When a user slides the heating module into a PCR instrument, a tongue on its circuit board plugs into a fixed socket. This bracket holds the socket. In mm: heights from the base plate's top, sideways from the module's centreline, depth from the socket's rear face.
- Socket: held by two M3 x 8 screws from the module's side, through ears 4 thick, at 34 to each side and 95.8 high. There is no room to hold nuts behind it.
- Its soldered terminals point rearward, in two rows 4 apart and 44 long, and need free access.
- Base plate: M4 threads at 30 to each side, 11 toward the module from the socket's rear face.
- Plugging in and pulling out take up to 25 N, level with the socket. The tongue enters 8 deep and should not lose more than 1 of that.
- The socket must be adjustable to the tongue at assembly.
- 400 a year.

The socket stands almost 96 mm above the base and is pushed and pulled at that height, so stiffness decides the sheet. The bracket is an L of 2 mm galvanised steel, 90 mm wide, laser-cut and folded once.

At the bend, 25 N x 96 mm = 2.4 N·m. The section modulus is 90 x 2² / 6 = 60 mm³, so the stress is 40 MPa, well within mild steel. The upright gives about 0.6 mm at the socket. In 1.5 mm sheet it would give (2 / 1.5)³ = 2.4 times as much, over the 1 mm allowed.

A window, 52 x 10 mm, lets the terminals through to be soldered from behind. Beside it are two 4.2 mm holes for M3 clinch nuts, so nobody has to hold a nut there.

The foot is 22 mm deep and points toward the module, over the base's threads. Its holes are 5.5 mm for M4 screws, which lets the socket shift 0.75 mm each way to meet the tongue before they are tightened.

The part in FreeCAD (millimetres):

```python
"""Socket bracket."""

import math

import FreeCAD as App
import Part
from FreeCAD import Vector


def grid(xs, ys):
    return [(x, y) for x in xs for y in ys]


def row(count, pitch, middle=0):
    return [middle + (i - (count - 1) / 2) * pitch for i in range(count)]


DOOR_X = 244
BASE_Z = 42
BX, BY = DOOR_X, -40
SINK_Z = 137
BOARD_T = 1.6
SOCKET_Y = 121
BRACKET_FEET, SOCKET_EARS = grid(row(2, 60, BX), [BY + SOCKET_Y - 11]), row(2, 68)


def shifted(points, by):
    return [(x + by[0], y + by[1]) for x, y in points]


def bracket(width, top, depth, t, r):
    """An upright sheet with its back at y = t and a foot bent toward -y, depth long over the bend."""
    def at(y, z):
        return Vector(-width / 2, y, z)

    def on_bend(radius):
        k = radius * math.sqrt(0.5)
        return at(-r + k, r + t - k)

    outline = Part.Wire([
        Part.LineSegment(at(t, top), at(t, r + t)).toShape(),
        Part.Arc(at(t, r + t), on_bend(r + t), at(-r, 0)).toShape(),
        Part.LineSegment(at(-r, 0), at(t - depth, 0)).toShape(),
        Part.LineSegment(at(t - depth, 0), at(t - depth, t)).toShape(),
        Part.LineSegment(at(t - depth, t), at(-r, t)).toShape(),
        Part.Arc(at(-r, t), on_bend(r), at(0, r + t)).toShape(),
        Part.LineSegment(at(0, r + t), at(0, top)).toShape(),
        Part.LineSegment(at(0, top), at(t, top)).toShape(),
    ])
    return Part.Face(outline).extrude(Vector(width, 0, 0))


high = SINK_Z + BOARD_T / 2 - BASE_Z
p = bracket(90, high + 11, 22, 2, 2)

cuts = [Part.makeBox(52, 10, 10, Vector(-26, -5, high - 5))]
for x, z in grid(SOCKET_EARS, [high]):
    cuts.append(Part.makeCylinder(4.2 / 2, 2, Vector(x, 0, z), Vector(0, 1, 0)))  # clinch nuts
for x, y in shifted(BRACKET_FEET, (-BX, -BY - SOCKET_Y)):
    cuts.append(Part.makeCylinder(5.5 / 2, 4, Vector(x, y, -1)))

result = p.cut(cuts)
Part.show(result)
```
